The lid of a tracked robot's hull is also the floor for its electronics. Take x forward and y from the centreline.

It rests on two wall flanges that are flat from y = 67 in to y = 55 on each side. They have M3 threads at x = 63 and -136, y = ±61, which may be 0.5 mm off sideways because the walls are bent.

On top stand:
- a controller on M3 studs at (71.5, ±35) and (27.5, ±39.5);
- a computer on M2.5 studs at x = -95.5 and -37.5, y = -4.5 and 44.5;
- two M3 deck posts at (-131, ±49), screwed in from above once the hull is closed.

Two motor ribbons and a supply lead come up around x = 14, between y = -32 and 25, and must not chafe. About 1.2 kg rides on it. Yearly need: 1,000, for indoor use.

Everything here is holes in a flat sheet, so it is laser-cut from 2 mm 5052 with no bend. The plate is 133 mm wide, so its edges end 0.5 mm inside the start of the flanges' flat part and it does not ride up on the bends.

The four fixing holes are stretched 0.6 mm each way across the hull, which covers the walls' scatter. The two deck posts go in once the lid is on, when a loose nut would be hard to hold from inside. Their holes are 4.2 mm, for clinch nuts pressed in from below.

The leads share one window, 21 x 70 mm. Its 4 mm corners let a rubber edging follow the cut.

The controller's rear studs pass through 3.4 mm holes and computer studs through 2.9 mm ones. The controller's front studs stand in cross slots at x = 71.5. The plate has further slots and spare holes, and its front corners are chamfered by 5 mm.

The model, in build123d:

```python
"""Top plate."""

from build123d import *

LEFT, RIGHT = SIDES = (1, -1)
UP = (Align.CENTER, Align.CENTER, Align.MIN)
M25_CLEAR = 2.9
M3_CLEAR = 3.4
CLINCH_HOLE = 4.2
SHEET = 2
FLANGE_CORNER = 2
TOP_REAR, TOP_FRONT, TOP_Y, TOP_CHAMFER = -146, 78, 66.5, 5
TOP_SCREWS = [(x, s * 61) for x in (63, -136) for s in SIDES]
TOP_SCREW_PLAY = 0.6  # to each side, for the scatter of the bends
TOP_SLOTS = [((71.5, 14), (71.5, 54)), ((27, 47), (27, 56)), ((16, 60), (19, 60)), ((-124, 20), (-124, 38))]  # on each side
TOP_MID_SLOTS = [((71.5, -7), (71.5, 7)), ((-108, -38), (-108, 38)), ((-80, -30), (-80, 30)), ((-55, -30), (-55, 30)), ((-20, -30), (-20, 30))]
TOP_HOLES = [(56, 50), (-139, 38)]  # on each side
WINDOW_X, WINDOW_SIZE, WINDOW_R = 14, (21, 70), 4  # for the motor and battery leads
SLOT = 3.4
REAR_POSTS = [(-131, s * 49) for s in SIDES]
BOARD_REAR_POSTS = [(27.5, s * 39.5) for s in SIDES]
PI_AT = (-99, -8)
PI_HOLES = [(x, y) for x in (3.5, 61.5) for y in (3.5, 52.5)]
PI_POSTS = [(PI_AT[0] + x, PI_AT[1] + y) for x, y in PI_HOLES]


def both_sides(spots):
    return [(x, s * y) for x, y in spots for s in SIDES]


def slot_between(a, b):
    with BuildSketch(mode=Mode.PRIVATE) as slot:
        SlotCenterPoint(((a[0] + b[0]) / 2, (a[1] + b[1]) / 2), b, SLOT)
    return slot.sketch


def top_sketch():
    with BuildSketch() as top:
        with Locations(((TOP_REAR + TOP_FRONT) / 2, 0)):
            Rectangle(TOP_FRONT - TOP_REAR, 2 * TOP_Y)
        chamfer(top.vertices().group_by(Axis.X)[-1], TOP_CHAMFER)
        fillet(top.vertices(), FLANGE_CORNER)
        add([slot_between(*ends) for ends in TOP_MID_SLOTS], mode=Mode.SUBTRACT)
        add([slot_between((a[0], s * a[1]), (b[0], s * b[1])) for a, b in TOP_SLOTS for s in SIDES], mode=Mode.SUBTRACT)
        with Locations(*TOP_SCREWS):
            SlotCenterToCenter(2 * TOP_SCREW_PLAY, M3_CLEAR, rotation=90, mode=Mode.SUBTRACT)
        with Locations(*BOARD_REAR_POSTS, *both_sides(TOP_HOLES)):
            Circle(M3_CLEAR / 2, mode=Mode.SUBTRACT)
        with Locations(*PI_POSTS):
            Circle(M25_CLEAR / 2, mode=Mode.SUBTRACT)
        with Locations((WINDOW_X, 0)):
            RectangleRounded(*WINDOW_SIZE, WINDOW_R, mode=Mode.SUBTRACT)
    return top.sketch


with BuildPart() as plate:
    extrude(top_sketch(), amount=SHEET, dir=(0, 0, 1))
    with Locations(*REAR_POSTS):
        Cylinder(CLINCH_HOLE / 2, SHEET, align=UP, mode=Mode.SUBTRACT)

result = plate.part
```
